A cup-shaped motor pod sits on the end of a drone's arm, and this piece clamps the arm into it from above while closing the gap in the cup's wall. The datum is the centre of the tube's end. The tube is 35 mm across with a 32 mm bore, rises toward the pod at 14°, and has a 3.1 mm hole in its top 32 mm back. The pod's half of the socket has M3 threads 12 and 36 mm back, 24 mm to either side. The cup's rim is 110 mm across and 26 mm above the datum; its gap is at least 43.4 mm wide. Inside turns a 91 mm rotor whose axis is 59 mm beyond the datum. In a hard landing the pod's weight presses the cap onto the tube's end with about 0.5 kN. Outdoors and wet; 4,000 a year.

Clamp, wall and screw rails meet at odd angles, so at 4,000 a year I cast the cap in A380, parted at its split face, and powder-coat it.

The clamping half is 42 mm across outside, which leaves 3.5 mm of wall round the tube, and it grips 44 mm of the arm. It stops 0.3 mm above the tube's centre plane, so the four M3 screws squeeze the tube and not the joint. They pass through rails 5 mm thick. At the tube's end the bore steps down to 32 mm, and this shoulder sets how far the arm goes in.

A tapped M3 hole 32 mm back takes a screw whose tip enters the tube and keys the pod against turning. The curved wall above is 43 mm wide at its foot to fit the gap, and follows the cup's rim clear of the rotor.

The part in CadQuery (millimetres):

```python
"""Pod cap. The origin is on the rotor's axis at the pod's underside, 54 mm below the rim, with z up;
the datum, the centre of the tube's end, lies at (-58.9, 0, 27.8), and the arm comes from -x."""

import math
import cadquery as cq


def sin(degrees):
    return math.sin(math.radians(degrees))


def cos(degrees):
    return math.cos(math.radians(degrees))


def tan(degrees):
    return math.tan(math.radians(degrees))


CLEAR = {3: 3.4, 4: 4.5, 5: 5.5}
ARM_Z = 434
MOTOR_R = 625
TUBE_D, TUBE_WALL = 35, 1.5
HINGE_R = 215
BULKHEAD = 18
ARM_START = HINGE_R + BULKHEAD
ARM_LEVEL, ARM_BEND_R, ARM_RISE, ARM_TIP = 120, 600, 14, 70
ARM_END = (ARM_LEVEL + ARM_BEND_R * sin(ARM_RISE) + ARM_TIP * cos(ARM_RISE), ARM_BEND_R * (1 - cos(ARM_RISE)) + ARM_TIP * sin(ARM_RISE))
POD_Z = 441
POD_H = 54
POD_R = 55
POD_WALL = 2.5
TUBE_END = cq.Plane(
    origin=(ARM_START + ARM_END[0] - MOTOR_R, 0, ARM_Z + ARM_END[1] - POD_Z),
    xDir=(cos(ARM_RISE), 0, sin(ARM_RISE)),
    normal=(-sin(ARM_RISE), 0, cos(ARM_RISE)),
)
SADDLE_L, SADDLE_D, SADDLE_GAP = 44, 42, 0.3
EAR_XS = (-36, -12)
EAR_Y = 24
EAR_W = 10
CAP_EAR = 5
KEY_X = -32
EAR_SCREWS = [(x, y) for x in EAR_XS for y in (-EAR_Y, EAR_Y)]


def rod(d, start, end):
    """A cylinder on the tube's axis, between two distances from the tube's end."""
    plane = cq.Plane(TUBE_END.toWorldCoords((start, 0, 0)), (0, 1, 0), TUBE_END.xDir)
    return cq.Workplane(plane).circle(d / 2).extrude(end - start)


def rail(depth):
    """The outline of the screw rails at a height above the split."""
    return (
        cq.Sketch()
        .rect(EAR_XS[1] - EAR_XS[0] + EAR_W - depth / 10, 2 * EAR_Y + EAR_W - depth / 10)
        .vertices()
        .fillet(EAR_W / 2 - depth / 20)
        .moved(cq.Location(cq.Vector(sum(EAR_XS) / 2 + (depth - CAP_EAR / 2) * tan(ARM_RISE), 0, depth)))
    )


def is_inside_corner(edge):
    """Whether the saddle's round meets a rail or the pod's wall at this edge."""
    mid = TUBE_END.toLocalCoords(edge.positionAt(0.5))
    on_round = abs(math.hypot(mid.y, mid.z) - SADDLE_D / 2) < 0.01
    above_split = mid.z > SADDLE_GAP + 0.01
    return on_round and above_split and (mid.x > 0 or mid.z < SADDLE_GAP + CAP_EAR + 0.01)


above = cq.Workplane(TUBE_END).workplane(offset=SADDLE_GAP).box(200, 200, 100, centered=(True, True, False))

# Upper half of the split socket for the arm, with its two screw rails
saddle_end = cq.Plane(TUBE_END.toWorldCoords((-SADDLE_L, 0, 0)), (0, 1, 0), (cos(3), 0, -sin(3)))
saddle = (
    rod(SADDLE_D, -SADDLE_L - 8, 24)
    .intersect(above)
    .intersect(cq.Workplane(saddle_end).box(200, 200, 200, centered=(True, True, False)))
)
rails = cq.Workplane(TUBE_END).workplane(offset=SADDLE_GAP).placeSketch(rail(0), rail(CAP_EAR)).loft()
pod_inside = (
    cq.Workplane("XY", origin=(0, 0, 20))
    .circle(POD_R - POD_WALL / 2 - 1)
    .extrude(POD_H - 10, taper=-2)
)
saddle = saddle.union(rails).cut(pod_inside)

# The piece of the pod's wall above the arm
half = SADDLE_D / 2 + 0.5
window = (
    cq.Workplane("YZ")
    .polyline([(-half, 20), (half, 20), (half - 0.7, POD_H + 1), (0.7 - half, POD_H + 1)])
    .close()
    .extrude(-2 * POD_R)
)
part = (
    cq.Workplane("XZ")
    .polyline([(POD_R - POD_WALL - 1, 20), (POD_R + 0.7, 20), (POD_R, POD_H), (POD_R - POD_WALL, POD_H)])
    .close()
    .revolve(360, (0, 0, 0), (0, 1, 0))
    .intersect(window)
    .intersect(above)
    .union(saddle)
    .cut(rod(TUBE_D, -SADDLE_L - 10, 0))
    .cut(rod(TUBE_D - 2 * TUBE_WALL, 0, 24))
)
part = part.edges().filter(is_inside_corner).fillet(0.6)

screws = cq.Workplane(TUBE_END).pushPoints(EAR_SCREWS).circle(CLEAR[3] / 2).extrude(CAP_EAR + 1)
key = cq.Workplane(TUBE_END).center(KEY_X, 0).circle(3 / 2).extrude(SADDLE_D)

result = part.cut(screws).cut(key)
```
